Background: wires enter a robot's turning hip through a window in an aluminium block. As the joint rolls ±90°, they sweep from end to end of that window and would chafe on its edge.

Requirements for the piece that protects them:
- The window is 32 × 5.5 mm with 2.6 mm corner radii. At its mouth the block has a recess 33.8 × 7.3 mm, 1.5 mm deep, with 3.5 mm corner radii.
- Six insulated wires of 1.2 mm lie three by two and must not touch the block at the mouth.
- A finished plug of 12.4 × 4.5 mm must pass during assembly.
- The only load is the light side force of the wires.
- Dry room, 15 to 30 °C; 12 pieces a year.

The wires need a smooth, slightly narrower mouth in front of the metal. PA12 slides well against wire insulation, and powder printing makes this small oblong ring without a mould. Tumbling then smooths it.

The outside is 33.6 × 7.1 mm, which leaves 0.1 mm all round in the recess for adhesive. The opening is 31.5 × 5.0 mm. It stands 0.25 mm inside the window on every side, so a wire lying against it clears the aluminium edge, and the 4.5 mm plug still passes.

The ring is 2.5 mm long: 1.5 mm sits in the recess and 1 mm stands proud, so that the wires bend over nylon before they reach the block. Both inner edges are rounded to 0.6 mm. The wall is about 1 mm.

The model, in CadQuery:

```python
"""Window bush."""

import cadquery as cq

BOND_GAP = 0.1
ROLL_GAP = 5.5
BLOCK_WINDOW = (32, ROLL_GAP, 2.6)
BUSH_SEAT = 0.9
BUSH_L = 2.5
BUSH_LIP = 0.25
BUSH_ROUND = 0.6


def window_section(grown):
    length, width, corner = BLOCK_WINDOW
    return (
        cq.Sketch()
        .rect(length + 2 * grown, width + 2 * grown)
        .vertices()
        .fillet(corner + grown)
        .reset()
    )


opening = cq.Workplane("XY").placeSketch(window_section(-BUSH_LIP)).extrude(BUSH_L)
bush = (
    cq.Workplane("XY")
    .placeSketch(window_section(BUSH_SEAT - BOND_GAP))
    .extrude(BUSH_L)
    .cut(opening)
)
rims = [edge for end in bush.faces("|Z").vals() for edge in end.innerWires()[0].Edges()]
bush = bush.newObject(rims).fillet(BUSH_ROUND)

result = bush
```
